Between a caster's fixed races and its wheel, one piece must turn freely and carry 500 N, with a 300 N kerb knock at axle height or 150 N sideways at the floor. Heights are from the floor: the M8 axle is at 50 mm, 30 mm behind the swivel axis, with a 100 × 25 mm wheel in a set 32.5 mm long. Balls of 4.5 mm run above the piece on a 37 mm circle, centres at 120.13 mm, and below it on a 26.3 mm circle, centres at 116.59 mm, each row with 0.05 mm of play, half above the balls and half below. A fixed boss, 21.5 mm across, passes through the middle to a 34 mm cup below; a fixed shield, 43.9 mm wide inside, ends at 118.5 mm. Deck screws, from 29 mm off the axis outward, reach down to 116 mm. Yearly volume is 200,000.

The two ball circles differ, so the crown is stepped: a shoulder carries the upper row, and the middle, raised 2.6 mm, covers the lower. Both tracks are coined 0.2 mm deep. A 23 mm hole clears the boss, and a round skirt, 43 mm across, stiffens the crown's edge.

Behind the crown the top drops to a ledge at 113.4 mm, which passes 2.5 mm under the screws. Two legs run down from it, broad at the top and narrowing to a 9 mm radius round each 8.4 mm axle hole. They stand 33 mm apart inside, so the wheel set slides in with 0.5 mm to spare and the axle nut springs them shut.

Drawn from 2 mm DC01 strip, all this is one piece without welds. Only the crown is case-hardened, for the balls; the legs stay soft and tough. Zinc plating protects the whole, with a bake because the crown is hardened. The side push and kerb knock leave little margin, so both need testing.

CAD program (CadQuery, mm):

```python
"""Fork. Origin: on the swivel axis, level with the crown's shoulder."""

from math import cos, radians, sin, tan
import cadquery as cq

HEIGHT, OFFSET = 130, 30  # floor to mounting face; swivel axis to axle
PLATE_T = 2
DISH_H = 3
BALL_D = 4.5
TRACK_R, COIN = 2.4, 0.2  # the tracks are coined in, so that they wrap each ball on both sides
RACE_PLAY = 0.05  # of each row: little, so that many balls share the load
CAP_STEP = 0.8
CAP_T = 2
FORK_T, BEND_R, BLEND_R = 2, 3, 1.5
SKIRT_D, FORK_W = 43, 37
LEDGE_DROP, LEDGE_END = 4.6, 33
EYE_R, BACK_ANGLE = 9, 56
SKIRT_H, NAPE_R = 14, 4  # the skirt's edge on the side away from the axle
CROWN_SLOPE, LIP_SLOPE, CROWN_HOLE = 52, 20, 23
WHEEL_D = 100
AXLE_HOLE = 8.4  # ISO 273 fine clearance for M8
UPPER_R = SKIRT_D / 2 - BEND_R
CROWN_STEP = 2 * TRACK_R + FORK_T
LOWER_R = UPPER_R - CROWN_STEP * sin(radians(CROWN_SLOPE))
CROWN_RISE = CROWN_STEP * (1 - cos(radians(CROWN_SLOPE)))
LIP_DROP = CROWN_STEP * (1 - cos(radians(LIP_SLOPE)))
AXLE_Z = WHEEL_D / 2
CAP_Z = HEIGHT - PLATE_T - DISH_H
CUP_Z = CAP_Z - CAP_T
SEAT = (BALL_D + RACE_PLAY) / 2  # a ball's centre to the floor of its track
UPPER_Z = CUP_Z - CAP_STEP + COIN - SEAT
CROWN_Z = UPPER_Z - SEAT + COIN
LEG_L = CROWN_Z - AXLE_Z


def round_form(depth):
    """The solid below the round crown's top face, down to -depth."""
    lip_r = LOWER_R - CROWN_STEP * sin(radians(LIP_SLOPE))
    lip_z = CROWN_RISE - LIP_DROP
    bend = TRACK_R + FORK_T
    return (
        cq.Workplane("XZ")
        .moveTo(0, lip_z)
        .lineTo(lip_r, lip_z)
        .tangentArcPoint(
            (lip_r + TRACK_R * sin(radians(LIP_SLOPE)), lip_z + TRACK_R * (1 - cos(radians(LIP_SLOPE)))),
            relative=False,
        )
        .tangentArcPoint(
            (LOWER_R + bend * sin(radians(CROWN_SLOPE)), CROWN_RISE - bend * (1 - cos(radians(CROWN_SLOPE)))),
            relative=False,
        )
        .tangentArcPoint((UPPER_R, 0), relative=False)
        .tangentArcPoint((SKIRT_D / 2, -BEND_R), relative=False)
        .lineTo(SKIRT_D / 2, -depth)
        .lineTo(0, -depth)
        .close()
        .revolve(360, (0, 0, 0), (0, 1, 0))
        .rotate((0, 0, 0), (0, 0, 1), 180)
    )


def coined_track(radius, z, way):
    """The ring that coins a ball track into a face at z, upward (way = 1) or downward (way = -1)."""
    return cq.Workplane(obj=cq.Solid.makeTorus(radius, TRACK_R, cq.Vector(0, 0, z + way * (COIN - TRACK_R))))


def fork_form():
    """The fork's outside: the round crown and skirt, and the channel of ledge and legs that runs out of them."""
    depth = LEG_L + 2 * EYE_R
    channel = (
        cq.Workplane("XY", origin=(0, 0, -depth))
        .box(OFFSET + 2 * EYE_R, FORK_W, depth - LEDGE_DROP, centered=(False, True, False))
        .edges("|X and >Z")
        .fillet(BEND_R)
    )
    junction = cq.selectors.BoxSelector(
        (1, -SKIRT_D, 1 - depth), (SKIRT_D / 2 + 1, SKIRT_D, 1 - LEDGE_DROP)
    )
    return channel.union(round_form(depth)).edges(junction).fillet(BLEND_R).solids()


eye, back, top = (OFFSET, -LEG_L), -SKIRT_D, 2 * CROWN_RISE
heel = (eye[0] - EYE_R * sin(radians(BACK_ANGLE)), eye[1] - EYE_R * cos(radians(BACK_ANGLE)))
toe = (eye[0] + EYE_R, eye[1])
nape = (heel[0] + (SKIRT_H + heel[1]) / tan(radians(BACK_ANGLE)), -SKIRT_H)

side = (
    cq.Workplane("XZ", origin=(0, SKIRT_D, 0))
    .moveTo(*toe)
    .lineTo(LEDGE_END, -LEDGE_DROP - BEND_R)
    .lineTo(LEDGE_END, top)
    .lineTo(back, top)
    .lineTo(back, -SKIRT_H)
    .lineTo(*nape)
    .lineTo(*heel)
    .threePointArc((eye[0], eye[1] - EYE_R), toe)
    .close()
    .moveTo(*eye)
    .circle(AXLE_HOLE / 2)
    .extrude(2 * SKIRT_D)
    .edges(cq.selectors.NearestToPointSelector((nape[0], 0, nape[1])))
    .fillet(NAPE_R)
)

fork = (
    fork_form()
    .faces("<Z or >X")
    .shell(-FORK_T)
    .intersect(side)
    .cut(cq.Workplane("XY").cylinder(10, CROWN_HOLE / 2))
    .cut(coined_track(UPPER_R, 0, -1))
    .cut(coined_track(LOWER_R, CROWN_RISE - FORK_T, 1))
)

result = fork
```
